We need a hand grip for the ends of two painted steel tubes, a pump lever and a steadying handle: 1,200 a year, the same grip on both. The tubes are 20 mm outside and 14 mm inside, with cut ends.

One hand, often gloved and oily, presses on each grip with up to 350 N, some forty times a minute for several minutes. The grip must not creep off or turn on the tube, and it should cover the cut end. It is fitted once, by pushing it on. Nothing else is near it. Hydraulic oil will get on it.

Oil rules out natural rubber, so the grip is nitrile, compression-moulded.

It holds by its own stretch. The bore is 19 mm on a 20 mm tube, about 5 % tight, over a length of 96 mm, so it needs no glue or clamp. The far end is closed by a 4 mm wall, which covers the tube's cut edge and tells the fitter when the grip is home.

A length of 100 mm takes a gloved hand. Outside, it swells and narrows between 30 and 27.5 mm, which gives the fingers something to bear on when the surface is oily. The rubber is 4.2 mm thick at the waists and 5.5 mm at the crests, even enough to cure alike.

The mould parts lengthwise in two halves, and the core draws out of the open mouth. The waves are shallow and run round the outside only, so nothing holds the core.

CAD program (FreeCAD, mm):

```python
"""Grip."""

import FreeCAD as App
import Part
from FreeCAD import Vector

GRIP_D, GRIP_WAIST_D, GRIP_L, GRIP_END, GRIP_BORE, GRIP_WAISTS = 30, 27.5, 100, 4, 19, (12, 38, 62, 86)


def grip_body():
    crest, waist = GRIP_D / 2, GRIP_WAIST_D / 2
    points = [(waist - 2, GRIP_L), (0, GRIP_L), (0, 0), (crest, 0), (crest, 3), (waist, GRIP_WAISTS[0])]
    edges = Part.makePolygon([Vector(x, 0, z) for x, z in points]).Edges
    for a, b in zip(GRIP_WAISTS, GRIP_WAISTS[1:]):
        edges.append(Part.Arc(Vector(waist, 0, a), Vector(crest, 0, (a + b) / 2), Vector(waist, 0, b)).toShape())
    edges.append(Part.Arc(Vector(waist, 0, b), Vector(crest - 0.3, 0, b + 5), Vector(waist - 2, 0, GRIP_L)).toShape())
    profile = Part.Face(Part.Wire(edges))
    return profile.revolve(Vector(0, 0, 0), Vector(0, 0, 1), 360)


part = grip_body().cut(Part.makeCylinder(GRIP_BORE / 2, GRIP_L - GRIP_END))

result = part
Part.show(result)
```
